At the tail of an oil-filled thruster pod, this part closes the hull and houses the device that keeps the oil at sea pressure, down to 300 m. It seats on a 60 mm housing; from that face inward the housing has a 54.5 mm H7 seal bore to 4.8 mm, then M54 x 1 to 11 mm, and wires hang down to the face itself within a 49 mm circle. It must hold a rolling diaphragm (38 mm cylinder, 33 mm piston, 12 mm stroke, bead 44.5 mm outside and 1.5 mm high), its M48 x 1 retaining ring, 7.3 mm long plus a 40 mm lip of 0.7 mm that enters the bead's seat, a 12 mm long piston with a 37.6 mm rim, and a 20 mm spring. Seawater has to reach the piston, and so does a 4 mm depth gauge. A face pin spanner with 4 mm pins 27 mm apart tightens it to 20 N m. Yearly number: 400.

Hull joint and diaphragm seat both need true round faces, so I turn the part from 316 bar, with spigot, cylinder and retainer thread in one go. The spigot has an O-ring ahead of its M54 x 1 thread and a 49 mm bore that leaves the wires their room.

The retaining ring sinks flush below the wires and stops on a ledge. Behind the ledge a seat 1.2 mm deep squeezes the 1.5 mm bead by 20 %, whatever the tightening torque. The 38 mm cylinder is 18 mm deep: the piston's 12 mm and half its stroke. A shallow 21 mm recess centres the spring.

Three 4.2 mm holes go through the end. The outer two, 27 mm apart, take the spanner, the middle one takes the gauge, and all three let the sea in. With sea on both sides, the cylinder's wall can thin to about 1.4 mm where the outside tapers to 40 mm.

The model, in CadQuery:

```python
"""End cap. z is the pod's axis and points into the housing, whose face lies at z = -102 (CAP_Z)."""

import cadquery as cq

POD_D = 60
ROOM_D = 49
CAP_Z = -102
CAP_RIM_Z, CAP_FLOOR_Z, END_Z, END_D = -103.7, -103.5, -133, 40  # tapered tail
WAIST_D, WAIST_Z, WAIST_R = 43, -121, 30
EDGE = 0.3  # broken edges
FIT = 0.05  # play of a spigot, taken off the shaft
GROOVE_W = 2
GROOVE_DEPTH = 1.15
MOUTH_D = 54.5
JOINT_M = 54
JOINT_GROOVE, JOINT_LAND, JOINT_RELIEF, JOINT_L = 1, 4, 5.5, 10.5  # along the spigot from its shoulder
JOINT_RELIEF_D = 52.4
CAP_SPANNER_D, CAP_SPANNER_R = 4.2, 13.5  # for a face pin spanner with 4 mm pins; the holes also let the sea in
CYLINDER_D, CYLINDER_CORNER, STROKE = 38, 1, 12
PISTON_L = 12
DIAPHRAGM_Z = -112
BEAD_SEAT_D = 45
BEAD_SEAT_DEPTH = 1.2
DIAPHRAGM_M = 48
DIAPHRAGM_RELIEF = 1.5
SPRING_SEAT_D = 21
SPRING_SEAT_DEPTH = 1.5
GAUGE_D = 4.2  # a depth gauge on the piston reads the oil's level


def spigot(z, way):
    """Outside of a screwed joint, from its shoulder at z: land, O-ring groove, land, relief, thread."""
    land, floor = MOUTH_D - FIT, MOUTH_D - 2 * GROOVE_DEPTH
    steps = [(land, 0), (land, JOINT_GROOVE), (floor, JOINT_GROOVE), (floor, JOINT_GROOVE + GROOVE_W), (land, JOINT_GROOVE + GROOVE_W), (land, JOINT_LAND),
             (JOINT_RELIEF_D, JOINT_LAND), (JOINT_RELIEF_D, JOINT_RELIEF), (JOINT_M, JOINT_RELIEF), (JOINT_M, JOINT_L - 0.7), (JOINT_M - 1.4, JOINT_L)]
    return [(d, z + way * t) for d, t in steps]


def section(profile):
    """The half section of a round piece, to revolve about z."""
    points = [(p[0] / 2, p[1]) for p in profile]
    half = cq.Sketch().polygon(points + points[:1])
    for d, z, radius in (p for p in profile if len(p) == 3):
        half = half.vertices(cq.selectors.NearestToPointSelector((d / 2, z, 0))).fillet(radius).reset()
    return half


LEDGE_Z, CYLINDER_FLOOR_Z = DIAPHRAGM_Z + BEAD_SEAT_DEPTH, DIAPHRAGM_Z - PISTON_L - STROKE / 2
CAP_RELIEF_D, CAP_RELIEF_Z = DIAPHRAGM_M + 0.4, LEDGE_Z + DIAPHRAGM_RELIEF
SPRING_Z = CYLINDER_FLOOR_Z - SPRING_SEAT_DEPTH
CAP_OUTSIDE = [(GAUGE_D, END_Z), (END_D, END_Z, 3), (WAIST_D, WAIST_Z, WAIST_R), (POD_D, CAP_RIM_Z, 4), (POD_D, CAP_Z - EDGE), (POD_D - 2 * EDGE, CAP_Z)]
CAP_INSIDE = [(ROOM_D, CAP_Z + JOINT_L), (ROOM_D, CAP_FLOOR_Z), (DIAPHRAGM_M, CAP_FLOOR_Z), (DIAPHRAGM_M, CAP_RELIEF_Z), (CAP_RELIEF_D, CAP_RELIEF_Z), (CAP_RELIEF_D, LEDGE_Z),
              (BEAD_SEAT_D, LEDGE_Z), (BEAD_SEAT_D, DIAPHRAGM_Z), (CYLINDER_D, DIAPHRAGM_Z, CYLINDER_CORNER), (CYLINDER_D, CYLINDER_FLOOR_Z)]
CAP_SPRING_SEAT = [(SPRING_SEAT_D, CYLINDER_FLOOR_Z), (SPRING_SEAT_D, SPRING_Z), (GAUGE_D, SPRING_Z)]
SPANNER_PINS = [(CAP_SPANNER_R, 0), (-CAP_SPANNER_R, 0)]

spanner_holes = (
    cq.Workplane("XY", origin=(0, 0, END_Z))
    .pushPoints(SPANNER_PINS)
    .circle(CAP_SPANNER_D / 2)
    .extrude(CAP_Z - END_Z)
)
cap = (
    cq.Workplane("XZ")
    .placeSketch(section(CAP_OUTSIDE + spigot(CAP_Z, 1) + CAP_INSIDE + CAP_SPRING_SEAT))
    .revolve(360, (0, 0, 0), (0, 1, 0))
    .cut(spanner_holes)
)

result = cap
```
